Two upright corners close the rear of a benchtop instrument's housing, and one design should serve left and right: 200 a year, with no money for steel moulds. Each stands between floor and roof, 311 mm apart, follows an outer corner radius of 25 mm, and takes the clamping force of an M5 tie rod that runs 15 mm inside both outer faces. From those faces, 2 mm panels arrive on both sides, centred 7.5 mm in and ending 28 mm short of the corner; a self-adhesive cable mount 19 mm square needs a flat place facing inward, a deck leaves 35 mm of room from the side face and 41 mm from the rear, and the outside is wiped with 70% ethanol.

The section is the same over the whole height, and 200 posts of 311 mm use 62 m of profile a year. I therefore extrude it in aluminium 6063-T6, saw it to length and paint it. The section is symmetrical about its diagonal, so one profile turned by 90 degrees fits the other corner.

It measures 31.5 mm each way. In the edge toward each panel a groove 2.5 mm wide takes it with 0.5 mm of play. The groove is 4.75 mm deep and the panel enters 3.5 mm, which leaves room at its end. Beside the panels the outside steps in by 4 mm with a cove.

The post is hollow, with main walls of 3 mm. The tie rod runs in a port of 5.5 mm bore and 2.5 mm wall, joined to the outer corner by a 3 mm web, so the clamping force acts close to the metal that carries it. The inner walls are flat for about 20 mm, enough for the cable mount.

The part in CadQuery (millimetres):

```python
"""Post. An extruded corner with a groove for each panel, flat inner walls and a port for the tie rod; its origin is the centre of the corner."""

import cadquery as cq

HEIGHT = 347
FOOT_H = 12
PAD_T = 2
BASE_Z, BASE_T, TOP_T = FOOT_H + PAD_T, 10, 12
FLOOR_Z, TOP_Z = BASE_Z + BASE_T, HEIGHT - TOP_T
CORNER_R = 25
POST, POST_WALL, TIE_IN = 31.5, 3, 15
COVE_R, COVE_END = 4, 26
PANEL_IN = 7.5
PANEL_LAP = 3.5
GROOVE_W = 2.5
CLEAR = {3: 3.4, 4: 4.5, 5: 5.5, 6: 6.6}

length = TOP_Z - FLOOR_Z
low = CORNER_R - POST
port, inner = CORNER_R - TIE_IN, CORNER_R - PANEL_IN - GROOVE_W / 2 - POST_WALL
room = inner + POST - CORNER_R - POST_WALL

post = (
    cq.Workplane("XY")
    .box(POST, POST, length, centered=False)
    .translate((low, low, 0))
    .edges("|Z and >X and >Y")
    .fillet(CORNER_R)
    .edges("|Z and <X and <Y")
    .fillet(2)
)

# A cove and a panel groove along each outer side, open at the post's edge
cove_x = CORNER_R - COVE_END - POST / 2
groove_x = low + PANEL_LAP + GROOVE_W / 2 - POST / 2
groove_y = CORNER_R - PANEL_IN
for x, y, width in ((cove_x, CORNER_R, 2 * COVE_R), (groove_x, groove_y, GROOVE_W)):
    post = post.cut(
        cq.Workplane("XY").pushPoints([(x, y)]).slot2D(POST, width).extrude(length)
    ).cut(
        cq.Workplane("XY").pushPoints([(y, x)]).slot2D(POST, width, 90).extrude(length)
    )

# The hollow, leaving the tie rod's port and the rib that carries it
boss = cq.Workplane("XY").pushPoints([(port, port)]).circle(CLEAR[5] / 2 + 2.5).extrude(length)
rib = (
    cq.Workplane("XY")
    .box(POST, POST_WALL, length, centered=(False, True, False))
    .rotate((0, 0, 0), (0, 0, 1), 45)
    .translate((port, port, 0))
)
hollow = (
    cq.Workplane("XY")
    .circle(CORNER_R - POST_WALL)
    .extrude(length)
    .intersect(cq.Workplane("XY").box(POST, POST, length, centered=False).translate((2, 2, 0)))
    .union(
        cq.Workplane("XY")
        .box(room, room, length, centered=False)
        .translate((inner - room, inner - room, 0))
    )
    .cut(boss)
    .cut(rib)
)
tie_hole = cq.Workplane("XY").pushPoints([(port, port)]).circle(CLEAR[5] / 2).extrude(length)

result = post.cut(hollow).cut(tie_hole)
```
